The front of a pump controller needs a clear skin that protects its display and lamps and covers fastener heads, yet leaves three keys free to press. It lies on a flat painted panel.

Positions from the panel's centre, seen from the front, in mm:
- Display window 97.6 x 40.4, centred at (-30, 0).
- Lamps in 5.6 mm holes at (34, ±7 and ±21).
- Keys at (60, 0 and ±18): 6.8 mm buttons that stand 0.5 above the panel and travel 0.3. They should end flush with the skin.
- Flush fastener heads to cover lie within x ±79, y ±38. Others, from x ±86 and y 45 outward, stay uncovered.
- Touched daily, wiped clean, 0 to 40 °C.
- 2,000 a year.

Polycarbonate film is clear and tough, and a steel-rule die cuts its outline and holes in one stroke. Its face must lie 0.5 mm above the panel to be flush with the resting buttons. Film of 0.5 mm would spend all of that and, on the 0.13 mm adhesive layer that holds it, stand 0.13 mm above the buttons. So the film is 0.375 mm thick and backed with 0.13 mm of adhesive, 0.5 mm together. The adhesive is left out over the display window and the lamp holes; these openings are cut before it is laid on the film.

The film measures 166 x 86 mm. That covers the display, the lamps and the fastener heads in the middle with at least 4 mm to spare, and stops short of the outer fixings. Corners of 3 mm radius are less likely to lift than sharp ones.

Display and lamps show through the film and need no openings in it. Each key gets a 12 mm hole, room for a fingertip round the 6.8 mm button. A pressed button sinks 0.3 mm and still stands 0.2 mm above the panel, so the finger does not bottom out first. The holes are 18 mm apart, which leaves 6 mm of film between them.

The part in FreeCAD (millimetres):

```python
"""Overlay."""

import FreeCAD as App
import Part
from FreeCAD import Vector

OVERLAY = (166, 86)
FILM, ADHESIVE = 0.375, 0.13  # drawn as one piece, the adhesive at the back
THICK = FILM + ADHESIVE
FILM_R = 3
KEYS = [(9, y) for y in (18, 0, -18)]
KEYBOARD_X = -51
OVERLAY_HOLE = 12  # a fingertip
OVERLAY_KEYS = [(x - KEYBOARD_X, y) for x, y in KEYS]
WINDOW, WINDOW_X = (97.6, 40.4), -30  # the display's
LAMP_HOLE = 5.6
OVERLAY_LAMPS = [(34, y) for y in (21, 7, -7, -21)]

film = Part.makeBox(OVERLAY[0], OVERLAY[1], THICK, Vector(-OVERLAY[0] / 2, -OVERLAY[1] / 2, 0))
upright = [e for e in film.Edges if abs(e.Length - THICK) < 1e-6]
film = film.makeFillet(FILM_R, upright)

holes = [Part.makeCylinder(OVERLAY_HOLE / 2, FILM + 2, Vector(x, y, -1)) for x, y in OVERLAY_KEYS]
# No adhesive over the display and the lamps
clear = [Part.makeBox(WINDOW[0], WINDOW[1], ADHESIVE + 1, Vector(WINDOW_X - WINDOW[0] / 2, -WINDOW[1] / 2, -1))]
clear += [Part.makeCylinder(LAMP_HOLE / 2, ADHESIVE + 1, Vector(x, y, -1)) for x, y in OVERLAY_LAMPS]
film = film.cut(holes + clear)

result = film
Part.show(result)
```
